- Purpose: an M10 screw crosses a live copper tang and must not touch it.
- The tang is 34 mm thick, with a 14 mm reamed hole.
- An insulating sheet 2.97 mm thick lies on each side of the tang, with a 14.5 mm hole on the same axis. The sheets need something to hold them in place while the arm is fitted.
- Outside the sheets stand two frame legs, 40 mm apart, with the screw's head in one and its thread in the other.
- The screw must clamp legs, sheets and tang together. Separate dowels take the sideways load.
- 3 to 6 V, in a place where water can creep in. 300 a year.

If the sleeve were as long as the 40 mm gap, the screw could clamp the sleeve and leave the tang loose. If it ended flush with the tang, water could creep from screw to copper at the joint, and nothing would hold the sheets. I make it 39 mm: it stands 2.5 mm into each sheet and stays 0.5 mm short of each leg.

It is turned from phenolic laminate. The outside is 14.05 mm, a light press in the tang, so it stays put while the arm is handled. The bore is 10.5 mm and clears the screw by 0.25 all round. The wall of nearly 1.8 mm only has to insulate, since the dowels carry the load. Chamfers of 0.5 mm at the ends lead it into the hole and the sheets over it.

CAD program (FreeCAD, mm):

```python
"""Screw sleeve."""

import FreeCAD as App
import Part
from FreeCAD import Vector

LEAD = 0.5
RUN = 0.05
GAP = 40  # room between the two legs
LEG_SUNK = 10.5  # diameter
TANG_SLEEVE = 14  # diameter, round the screws

TANG_SLEEVE_L = GAP - 1
outside = TANG_SLEEVE + RUN
inside = LEG_SUNK
length = TANG_SLEEVE_L
lead = LEAD

ring = Part.makeCylinder(outside / 2, length)
rims = [e for e in ring.Edges if isinstance(e.Curve, Part.Circle)]
ring = ring.makeChamfer(lead, rims)
ring = ring.cut(Part.makeCylinder(inside / 2, length + 2, Vector(0, 0, -1)))

result = ring
Part.show(result)
```
